We need the left side member of a spraying drone's frame, 2,000 a year. It joins two corner nodes whose faces are 454 mm apart. Each node has a spigot 35.7 × 65.7 mm, 24 mm long, with two M5 threads in its top and two underneath, 12 mm in from the node's face, 4 mm outboard and 9 mm inboard of the centreline.

Measure the rest from mid-length and mid-height, rear positive. On top, tank seats need M4 threads at -198, -132, -11 and 55, and sensor leads enter at -165 and 22. Outside, two arm clips need M4 at (-55, 11), (-47, -11), (47, 11) and (55, -11). Inside, a battery guide needs M4 at 192, 20 above and below. Arm leads run through the member. Worst bending is 190 N m in the vertical plane. It gets wet with pesticide and is hosed down.

The leads need a hollow member and the spigots need a rectangular bore, so a plain box section, extruded to order, does the job: 40 × 70 × 2 mm in 6061-T6, sawn to 454 mm. The bore is 36 × 66, which leaves 0.15 mm a side round the spigot for an epoxy bond line. Ordinary extrusion tolerances can use up that gap, so the section must be ordered with its bore held to 35.9 to 36.3 by 65.9 to 66.3 mm, which keeps the gap between 0.1 and 0.3 mm a side.

The taller side stands upright to take the bending. At the 8 mm lead hole in the top wall the section modulus is about 7,100 mm³, so 190 N m gives 27 MPa, far below the alloy's yield of about 276 MPa.

A 2 mm wall is too thin for a useful M4 thread. The ten M4 points are therefore 6 mm countersunk holes for blind rivet nuts, whose heads sit flush under the seats, clips and guide. Eight 5.5 mm holes pass the spigot screws. All 20 holes are drilled in one jig, so their positions follow from the same stops. Anodising protects the metal from the spray.

CAD program (CadQuery, mm):

```python
"""Side beam left."""

from math import cos, radians, sin, tan
import cadquery as cq

FRAME_SLOPE = 13.8
BEAM_W, BEAM_H, BEAM_WALL = 40, 70, 2
SIDE_BEAM_X = 165
NODE_X, NODE_Y = 186, 279
NODE_HALF = 52
SIDE_SPIGOT_SCREWS = [(-17, 64), (-30, 64)]
FORK_TWIST = 20
CLIP_Y = -48
CLIP_SCREWS = (-66, -90)
PUMP_AT = (0, 30, 229)
SEAT_Y = (-152, PUMP_AT[1])
SEAT_SCREW = 33
BATTERY_Y = 192
GUIDE_SCREWS = (-20, 20)
SIDES = (1, -1)


def slope(angle):
    return tan(radians(angle))


def nut_holes(body, plane, points, size):
    """The countersunk holes for blind rivet nuts."""
    return body.copyWorkplane(plane).pushPoints(points).cskHole(size + 2, size + 3, 90, depth=6)


CLIP = cq.Location((0, 0, 0), (1, 0, 0), FORK_TWIST) * cq.Location((0, CLIP_Y, NODE_Y * sin(radians(FORK_TWIST))))
SIDE_BEAM_HALF = NODE_Y - NODE_HALF


def beam_top(y):
    """How far along the frame its top face is at that distance from the middle."""
    return y / cos(radians(FRAME_SLOPE)) - BEAM_H / 2 * slope(FRAME_SLOPE)


def box_tube(half):
    bore = cq.Workplane("XY").box(BEAM_W - 2 * BEAM_WALL, 2 * half, BEAM_H - 2 * BEAM_WALL)
    return cq.Workplane("XY").box(BEAM_W, 2 * half, BEAM_H).edges("|Y").fillet(BEAM_WALL).cut(bore)


def make_side_beam_left():
    top = cq.Workplane("XY", origin=(0, 0, BEAM_H / 2))
    outside = cq.Workplane("ZY", origin=(-BEAM_W / 2, 0, 0))
    inside = cq.Workplane("YZ", origin=(BEAM_W / 2, 0, 0))

    # spigot screws, through the top and bottom walls
    screws = [(SIDE_BEAM_X - NODE_X - x, end * (NODE_Y - y)) for x, y in SIDE_SPIGOT_SCREWS for end in SIDES]
    beam = box_tube(SIDE_BEAM_HALF).copyWorkplane(top).pushPoints(screws).hole(5.5)

    # clips
    clips = [(CLIP * cq.Location((0, 0, z))).toTuple()[0] for z in CLIP_SCREWS]
    beam = nut_holes(beam, outside, [(end * p[2], end * p[1]) for p in clips for end in SIDES], 4)

    # seats
    beam = nut_holes(beam, top, [(0, beam_top(y) + end * SEAT_SCREW) for y in SEAT_Y for end in SIDES], 4)
    beam = beam.copyWorkplane(top).pushPoints([(0, beam_top(y)) for y in SEAT_Y]).hole(8, 7)

    # battery guide
    return nut_holes(beam, inside, [(BATTERY_Y, z) for z in GUIDE_SCREWS], 4)


result = make_side_beam_left()
```
